A stereo camera and an infrared lidar look out through the face of a humanoid robot, and this window closes the face in front of them. Heights count from the head's roll axis, depths from the neck's vertical axis. The camera's front is 108 mm ahead, from 17 to 42 mm up; the lidar's is 106 mm ahead, from 12 mm up to 32 mm down. The opening in the helmet is level at 47 mm up, runs back to 84 mm ahead at both sides, and slopes in to a rounded chin 58 mm wide at 67 mm down. Above it the crown, a cover with its own screws, begins 0.6 mm higher; only at the rear ends of the level edge, from 95 to 84 mm ahead, does the helmet itself lie above the opening. The helmet's surface bulges to 131 mm ahead, and the window should continue it. Both sensors need an undistorted view, while the inside should look dark. It is for indoor use, 100 a year.

Both sensors look through the same sheet, so optical quality decides. The visor is smoke-tinted acrylic that is clear to the lidar's infrared: dark from outside, open to both sensors.

It continues the head's curve in one smooth piece, 2.2 mm thick throughout, with no ribs, bosses or screw holes in view. An even wall bends the light least. About 20 mm stay free between its inner face and the middle of the camera, and less at the camera's ends.

Drape-forming over a polished tool keeps the sheet's own surface and needs only one tool half, which suits 100 a year. The shape helps: the side edges stop 84 mm ahead of the neck's axis, well before the head's widest section, so the formed sheet lifts straight off forward. The chin's outline is routed afterwards. The visor is glued to the helmet along its sides and chin, so no fastener stresses the acrylic. The upper edge gets no glue, so that the crown still comes off.

The visor's outline is 0.3 mm smaller than the helmet's opening all round. With the same outline it would fill the opening exactly, with no room for glue or for the scatter of both parts. The upper edge has this gap too, since the helmet bounds that edge at both ends; between them, 0.9 mm stay free under the crown.

CAD program (CadQuery, mm):

```python
"""Visor. Formed from optical sheet, smoke-tinted and clear to the lidar's infrared.

The head's roll axis lies at z = 760, the neck's vertical axis at x = y = 0; the face looks along -y.
"""

import math
import cadquery as cq

HEAD_ROWS = [(672, -42, 42, -122, 34, 2.2), (714, -63, 63, -127, 56, 2.3), (760, -76, 76, -130, 78, 2.4),
             (810, -83, 83, -131, 96, 2.4), (850, -79, 79, -119, 94, 2.3), (884, -63, 63, -95, 76, 2.2),
             (907, -41, 41, -63, 49, 2.1), (917, -22, 22, -36, 24, 2), (920, -8, 8, -17, 5, 2)]


def eased(rows, count):
    """So many rows at even steps along the outline."""
    steps = [math.hypot(b[0] - a[0], max(abs(v - u) for u, v in zip(a[1:5], b[1:5]))) for a, b in zip(rows, rows[1:])]
    rates = [[(v - u) / h for u, v in zip(a, b)] for a, b, h in zip(rows, rows[1:], steps)]
    inner = ([2 * p * q / (p + q) if p * q > 0 else 0 for p, q in zip(a, b)] for a, b in zip(rates, rates[1:]))
    slopes, out = [rates[0], *inner, rates[-1]], []
    for i in range(count):
        s, k = i * sum(steps) / (count - 1), 0
        while k < len(steps) - 1 and s > steps[k]:
            s, k = s - steps[k], k + 1
        t, h = s / steps[k], steps[k]
        out.append([(1 + 2 * t) * (1 - t) ** 2 * a + t * (1 - t) ** 2 * h * p + t * t * (3 - 2 * t) * b + t * t * (t - 1) * h * q
                    for a, b, p, q in zip(rows[k], rows[k + 1], slopes[k], slopes[k + 1])])
    return out


def section(z, x0, x1, y0, y1, fullness, count=28):
    """Points at even steps round one row, from the middle of the back."""
    bulge = lambda v: math.copysign(abs(round(v, 9)) ** (2 / fullness), v)
    turns = [k * math.pi / 200 for k in range(401)]
    fine = [((x0 + x1 + (x1 - x0) * bulge(math.sin(t))) / 2, (y0 + y1 + (y1 - y0) * bulge(math.cos(t))) / 2) for t in turns]
    run = [0]
    for a, b in zip(fine, fine[1:]):
        run.append(run[-1] + math.dist(a, b))
    points = []
    for k in range(count):
        s = run[-1] * k / count
        i = max(j for j, r in enumerate(run) if r <= s)
        t = (s - run[i]) / (run[i + 1] - run[i])
        points.append(cq.Vector(*(a + (b - a) * t for a, b in zip(fine[i], fine[i + 1])), z))
    return points


def inset(rows, depth):
    """The rows of a surface that lies so deep under this one (above it, if negative)."""
    out = []
    for k, row in enumerate(rows):
        a, b = rows[max(k - 1, 0)], rows[min(k + 1, len(rows) - 1)]
        flare = [(b[i] - a[i]) / (b[0] - a[0]) * (-1) ** i for i in range(1, 5)]
        lift = depth * math.sin(math.atan(max(flare, key=abs))) * min(1, max(map(abs, flare)) ** 2)
        out.append([row[0] + lift, *(row[i] + (lift * f - depth * math.hypot(1, f)) * (-1) ** i for i, f in zip(range(1, 5), flare)), *row[5:]])
    return out


def skin(rows, depth=0):
    """The smooth solid through the rows, or the one that lies so deep inside it."""
    bottom, rows = rows[0][0], inset(eased(rows, 2 * len(rows) + 2), depth)
    if depth > 0:  # a room runs out past the open end
        rows[0][0] = min(rows[0][0], bottom - 0.3)
    edges = [cq.Edge.makeSpline(section(*row), periodic=True, parameters=list(range(29))) for row in rows]
    return cq.Solid.makeLoft([cq.Wire.assembleEdges([edge]) for edge in edges])


WALL = 2.2
FAR = 300

BROW = 807
CHIN, CHIN_RADIUS, VISOR_Y = [(29, 693), (90, 768)], 24, -84  # the opening's lower edge as seen from the front, and its rear edges
GAP = 0.3  # to the helmet's opening all round, for the glue and the scatter of both parts

side = [*CHIN, (90, BROW)]
region = (
    cq.Workplane("XZ", origin=(0, VISOR_Y - GAP, 0))
    .polyline(side + [(-x, z) for x, z in reversed(side)])
    .close()
    .offset2D(-GAP, "intersection")
    .extrude(FAR + VISOR_Y - GAP)
    .edges("|Y")
    .edges("<Z")
    .fillet(CHIN_RADIUS - GAP)
)

visor = region.intersect(cq.Workplane(obj=skin(HEAD_ROWS))).cut(cq.Workplane(obj=skin(HEAD_ROWS, WALL)))

result = visor
```
